We need the posts that carry the middle deck of a disinfection robot over its bottom plate, 1,200 a year. Four stand in a rectangle of 240 x 332 mm.

Take the top of the bottom plate as zero. The plate is 5 mm thick; the deck's underside is at 157 mm and the deck is 3 mm thick. Both have an 8.4 mm hole on the post's axis, with paint masked off 16 mm wide round it. A flanged M6 x 16 screw comes through each hole from outside and is tightened to 5 kN.

When somebody shoves the robot's top, a post is pressed with up to 650 N or pulled with up to 500 N along its axis, and sees 50 N across. The posts alone keep the deck from swaying. It is dry inside, with the odd damp day.

The joint has to stay shut under the sideways load, so each end gets a square shoulder, 157 mm apart, and a pilot 8 mm across and 2 mm long. The pilot centres the post in its 8.4 mm hole and stays short of both sheets' outer faces, so the screw clamps the sheet and not the post's tip.

Free-cutting steel hexagon, 14 mm across flats, is turned at both ends and zinc-plated. The hexagon gives a spanner its grip. The shoulder is 13 mm wide and lies inside the bare seat. It bears with 5,000/77 = 65 MPa.

The 50 N bends each end with 50 × 157/2 = 3.9 N m. Even under the full pull, the clamped shoulder opens only at about 10 N m. Threads are 18 mm deep; the screw reaches 13 mm into the post at the plate and 15 mm at the deck.

CAD program (CadQuery, mm):

```python
"""Frame post."""

import math
import cadquery as cq

PITCH = {3: 0.5, 4: 0.7, 5: 0.8, 6: 1, 12: 1.5, 20: 1.5, 44: 2}
THREAD_DEPTH = {4: 12, 5: 15, 6: 18}  # blind holes
DRILL_PAST = 4  # core hole beyond the thread
EDGE = 0.5  # chamfer of turned ends and lead-ins
PLATE_Z = 70
PLATE_T = 5
PLATE_TOP = PLATE_Z + PLATE_T
MID_Z = 232
POST_ACROSS = 14  # hexagon bar
PILOT_D = 8
PILOT_L = 2
PILOT_LEAD = 0.3


def tan(degrees):
    return math.tan(math.radians(degrees))


def turned(outline):
    """A solid of revolution about z, from (radius, z) corners."""
    return cq.Workplane("XZ").polyline(outline).close().revolve(360, (0, 0, 0), (0, 1, 0))


def blind_thread(size):
    """A tapped hole from z = 0 down, with its core hole and the drill's point."""
    depth, core = THREAD_DEPTH[size], (size - PITCH[size]) / 2
    end = depth + DRILL_PAST
    return turned([(0, 0), (size / 2, 0), (size / 2, -depth), (core, -depth), (core, -end), (0, -end - core / tan(59))])


def post_end(across, pilot):
    """Diameter and depth of the corners that are turned on a post's end, out past the corners of its hexagon."""
    nose = [(PILOT_D - 2 * PILOT_LEAD, 0), (PILOT_D, PILOT_LEAD), (PILOT_D, pilot)]
    return [*nose, (across - 2 * EDGE, pilot), (across - 2 * EDGE + 4, pilot + 2)]


def post(across, length, thread, pilot):
    """The tip of its lower pilot is z = 0."""
    whole, end = length + 2 * pilot, [(d / 2, z) for d, z in post_end(across, pilot)]
    hole = blind_thread(thread)
    return (
        cq.Workplane("XY")
        .polygon(6, across / math.cos(math.radians(30)))
        .extrude(whole)
        .intersect(turned([(0, 0), *end, *[(r, whole - z) for r, z in end[::-1]], (0, whole)]))
        .cut(hole.translate((0, 0, whole)))
        .cut(hole.rotate((0, 0, 0), (1, 0, 0), 180))
    )


result = post(POST_ACROSS, MID_Z - PLATE_TOP, 6, PILOT_L)
```
